Some loads on a linear slide are wider than its table and reach out over the motor beside it. Builders need a loose piece to lift such loads.

- Table top: 80 x 60 mm, 60 mm above the mounting plane. It is flat but for a channel 35 mm wide along its middle, from end to end, whose cover lies over 1 mm lower.
- Motor top: 60.5 mm above the same plane. At least 2 mm must stay free between load and motor.
- The load's underside may lie 70 mm above the plane at most.
- From the table's centre: M6 threads at x ±28.5, y ±24, and 5 mm dowels at x = 0, y ±24. The load's own screws and dowels must reach the table.
- Tools press with up to 450 N on the table's edge.
- It is supplied with every slide, 5,000 a year, and many will never be used, so it must be cheap.

Since many of these stay in the box, the spacer is a single blanked plate of 5052 sheet, anodised.

- At 3 mm thick it puts the load at 63 mm, 2.5 mm above the motor and well under the 70 mm limit. A 2 mm sheet would leave only 1.5 mm.
- It has the table's outline, 80 x 60 mm, so a load on a long edge is backed by the table all the way out and the plate is only squeezed there. Over the channel it is a bridge of 35 mm. With 450 N at the middle of an end, carried by a strip only 20 mm wide, the moment is 450 x 35 / 4 = 3,940 N mm and the stress 3,940 / (20 x 3² / 6) = 131 MPa; 5052-H32 yields at about 190 MPa.
- Six holes of 6.6 mm are pierced: four for the M6 screws and two for the dowels. The dowels pass with 0.8 mm all round and locate the load in the table itself, so the plate needs no accurate holes.
- One hole size for all six keeps the punches alike. The corners have a 3 mm radius.

CAD program (build123d, mm):

```python
"""Table spacer. Its underside, z = 0, lies on the table's top, 60 mm above the mounting plane."""

from build123d import *

CLEAR = {3: 3.4, 4: 4.5, 6: 6.6}  # ISO 273 clearance holes
TABLE_L = 80
TABLE_W = 60
WORK_HOLES = [(x, y) for y in (-24, 24) for x in (-28.5, 28.5)]  # M6 for the load
TABLE_PIN_Y = 24
SPACER_T = 3  # supplied loose: lifts a wide load over the motor
TABLE_SPACER = (TABLE_L, TABLE_W, 3)  # length, width, corner radius
SPACER_HOLES = WORK_HOLES + [(0, side * TABLE_PIN_Y) for side in (-1, 1)]  # the load's screws and dowels pass through

with BuildPart() as spacer:
    with BuildSketch():
        RectangleRounded(*TABLE_SPACER)
        with Locations(*SPACER_HOLES):
            Circle(CLEAR[6] / 2, mode=Mode.SUBTRACT)
    extrude(amount=SPACER_T)

result = spacer.part
```
